This piece swings a robotic thumb across the palm by 80° and carries its first joint. Origin: on the 3 mm hinge pin, at the lower arm of its carrier. u runs along the pin, v outward, y to the back.

- The arms' faces are at u = 0 and 27; they grip the pin. The upper arm ends at v = 4.8 and is cut back in front to 5.3 mm from the pin, where this piece swings over it. The carrier's spine at v = -6.65 stops the thumb when open.
- The palm's floor is at y = 9.1, but the palm ends short of this piece: the space behind the ears is free, and their back corners swing through it, 11 mm from the pin.
- A drum, 12.7 across and 10.6 long, rolls on the pin at u = 13 and guides the tendon, 36 N at 5.9 mm radius.
- A return spring, 7.4 across and 4.3 long, sits at u = 22.8.
- Thumb joint: 3 mm pin at u = 31.6, v = 35.1, y = 1.5; the thumb points 47.5° outward from u. Its fork is 10.6 wide and grips the pin; a second such spring sits in the middle.
- The tendon enters the thumb 4.5 mm in front of that pin.
- 10 a year.

The hinge and the thumb joint lie askew, with a curved tendon way between them. Printing makes that in one piece, and PLA is enough for 36 x 5.9 = 212 N mm at the hinge.

Two ears, 7.3 and 8.3 mm wide, turn on the pin in 3.3 mm holes. The 11 mm window between them holds the drum, and the upper ear has a pocket for the spring. The ears are rounded to 6.5 mm on the palm side and left square at the back, where they meet the carrier's spine. That is the stop.

From there the body narrows through three sections to the thumb's joint. A 2.3 mm tunnel bends through it and takes a piece of 2 mm tube, so the tendon does not saw into the print.

The joint's tongue is 10 mm wide, with a 4.6 mm slot for spring and tendon. The piece is printed on its front, with support from the bed only, which keeps the tunnel clear.

The part in CadQuery (millimetres):

```python
"""Thumb base, drawn about the pivot of its carrier. The brief's u is z - 11.2 here, its v is -x - 17.7, and its y is y + 2.5."""

import math
import cadquery as cq

FAR = 60  # a cut that goes right through
PLAY = 0.2  # between printed faces that slide
CARRIER_SPREAD = 4.5
TENDON_HOLE = 1.4
SHEATH_HOLE = 2.3
PALM_FRONT = -9
PALM_FLOOR = 6.6
LINE_ROWS = (-5.5, 3.6)  # y of the two rows of sheaths in the palm's base; the thumb's tendon leaves this piece at the first
DRUM_GROOVE = 0.6
DRUM_EXIT = 16
CARRIER_AT = (-21, 53)
THUMB_HINGE, THUMB_RADIUS = -17.7, 6.5
THUMB_EARS = (11.4, 18.7, 29.7, 38, 34)  # along the pin: ear, window, ear; the spring's place
PIN_FREE = 3.3
PIN_FORWARD = 1  # the pins lie in front of the middle
STOP_PLAY = 0.15
NOSE_RELIEF = 0.25
DIGITS = {
    "thumb": dict(root=(-77, 91.5), lean=52, knuckle=0, radii=(7, 6.4), tongues=(10, 10),
                  full=0.84, widths=((20, 21, 22, 20, 19), (18.5, 19, 19.5))),
}
KNUCKLE_SPRING = (0.6, 3.4, 6, 0.62, 9.5, 6.5, 45)
HINGE_SPRING = (*KNUCKLE_SPRING[:4], 9, 7.5, 55)  # at the thumb's base
KNUCKLE_SLOT = 4.6


def sin(angle):
    return math.sin(math.radians(angle))


def cos(angle):
    return math.cos(math.radians(angle))


def leaning(x, z, lean, y=0.0):
    """A frame in the palm whose z leans toward the thumb."""
    return cq.Location((x, y, z), (0, 1, 0), -lean)


def sagittal(at, x):
    """A workplane in a frame's y and z, at this x."""
    return cq.Workplane(cq.Plane(at * cq.Location((x, 0, 0)) * cq.Location(cq.Plane.named("YZ"))))


def block(xs, ys, zs, at=cq.Location()):
    corner = cq.Plane(at * cq.Location((min(xs), min(ys), min(zs))))
    return cq.Workplane(corner).box(abs(xs[1] - xs[0]), abs(ys[1] - ys[0]), abs(zs[1] - zs[0]), centered=False)


def pin_hole(start, end, at):
    return sagittal(at, start).circle(PIN_FREE / 2).extrude(end - start)


def rounded_corner(radius, way, at=cq.Location(), xs=(-FAR, FAR)):
    """Rounds the palm side of a hinge's end about its pin; the back stays square and is the stop."""
    z = -way * NOSE_RELIEF
    return (
        sagittal(at, xs[0])
        .moveTo(-radius, z)
        .lineTo(-20, z)
        .lineTo(-20, way * 20)
        .lineTo(0, way * 20)
        .lineTo(0, z + way * radius)
        .threePointArc((-radius * cos(45), z + way * radius * sin(45)), (-radius, z))
        .close()
        .extrude(xs[1] - xs[0])
    )


CARRIER = leaning(*CARRIER_AT, CARRIER_SPREAD)
THUMB_BASE = leaning(THUMB_HINGE, 0, 90, PALM_FRONT + THUMB_RADIUS)  # in the carrier: x along the pin, z toward the thumb
digit = DIGITS["thumb"]
THUMB_ROOT = CARRIER.inverse * leaning(*digit["root"], digit["lean"])
SLIDING_BACK = PALM_FLOOR - PLAY  # of the pieces that turn on the palm's floor
LINE_DEPTH = LINE_ROWS[0]

low, window_start, window_end, high, spring = THUMB_EARS
heel, waist, width = THUMB_HINGE + THUMB_RADIUS, -34, digit["widths"][0][0]
shoulder = THUMB_ROOT * cq.Location((0, 0, -digit["radii"][0] - STOP_PLAY))
sections = [(leaning(waist, 28.2, 90, (PALM_FRONT + SLIDING_BACK) / 2), 29.6, SLIDING_BACK - PALM_FRONT, 0.6),
            (leaning(-44, 34, 51, PALM_FRONT + 8.4), 23, 16.8, 4), (shoulder, width + 0.2, width * digit["full"], 7.8)]
base = (
    cq.Workplane()
    .placeSketch(*[cq.Sketch().rect(wide, thick).vertices().fillet(radius).moved(frame) for frame, wide, thick, radius in sections])
    .loft(ruled=True)
)
plate = (
    cq.Workplane("XZ", origin=(0, SLIDING_BACK, 0))
    .polyline([(heel, low), (heel, high), (-23.3, high), (-23.3, 41.5), (-25.5, 43), (waist, 43), (waist, 13.4), (-30.8, low)])
    .close()
    .extrude(SLIDING_BACK - PALM_FRONT)
)
base = base.union(plate).cut(rounded_corner(THUMB_RADIUS, -1, THUMB_BASE, (low - 1, high + 1)))

# Two ears with a window for the drum between them, and a pocket for the return spring
wire, coil, turns, pitch, _, beyond, _ = HINGE_SPRING
half, reach = (turns * pitch + wire) / 2 + 0.2, coil + wire / 2 + 0.1
leg_x = spring + turns * pitch / 2
base = (
    base.cut(block((window_start, window_end), (-FAR, FAR), (-FAR, THUMB_RADIUS + PLAY), THUMB_BASE))
    .cut(pin_hole(low - 1, high + 1, THUMB_BASE))
    .cut(block((spring - half, spring + half), (-reach, reach), (-FAR, reach), THUMB_BASE))
    .cut(block((leg_x - 0.7, leg_x + 0.7), (coil - 1, coil + wire / 2 + 0.05), (0, beyond + 0.5), THUMB_BASE))
    .cut(block((spring - 2.4, spring - 1.1), (-FAR, 0), (-FAR, -2.2), THUMB_BASE))  # the spring's fixed leg swings through here
)

# The tongue on which the digit turns
knuckle = THUMB_ROOT * cq.Location((0, -PIN_FORWARD, digit["knuckle"]))
radius, half = digit["radii"][0], digit["tongues"][0] / 2
tongue = (
    block((-half, half), (-radius, 7.2 + PIN_FORWARD), (-radius - 2.5, radius))
    .edges("|Y and >Z")
    .fillet(0.8)
    .cut(rounded_corner(radius, 1))
)
base = base.union(cq.Workplane(obj=tongue.val().moved(knuckle)))

# The slot that holds a knuckle spring and shows the tendon
wire, coil, *_, leg, _ = KNUCKLE_SPRING
base = base.cut(
    block((-KNUCKLE_SLOT / 2, KNUCKLE_SLOT / 2), (-12, coil + wire / 2 + 0.1), (-leg - 0.5, 10), knuckle)
).cut(pin_hole(-12, 12, knuckle))

# The line touches the drum, leaves it and meets the far wall of its window; a smooth bend leads it on to the knuckle
on_drum = (
    THUMB_BASE
    * cq.Location(((window_start + window_end) / 2, 0, 0))
    * cq.Location((0, 0, 0), (1, 0, 0), -DRUM_EXIT)
    * cq.Location((0, DRUM_GROOVE - THUMB_RADIUS, 0))
)
to_wall = (THUMB_RADIUS + PLAY - (THUMB_RADIUS - DRUM_GROOVE) * sin(DRUM_EXIT)) / cos(DRUM_EXIT)
mouth = cq.Plane(on_drum * cq.Location((0, 0, to_wall - 0.6)))
end = cq.Plane(THUMB_ROOT * cq.Location((0, LINE_DEPTH, -8.5)))
path = cq.Workplane().spline([mouth.origin, end.origin], tangents=[mouth.zDir, end.zDir])
tunnel = cq.Workplane(mouth).circle(SHEATH_HOLE / 2).sweep(path)
tendon_hole = (
    cq.Workplane(cq.Plane(THUMB_ROOT * cq.Location((0, LINE_DEPTH, -9))))
    .circle(TENDON_HOLE / 2)
    .extrude(3)
)
base = base.cut(tunnel).cut(tendon_hole)

result = base
```
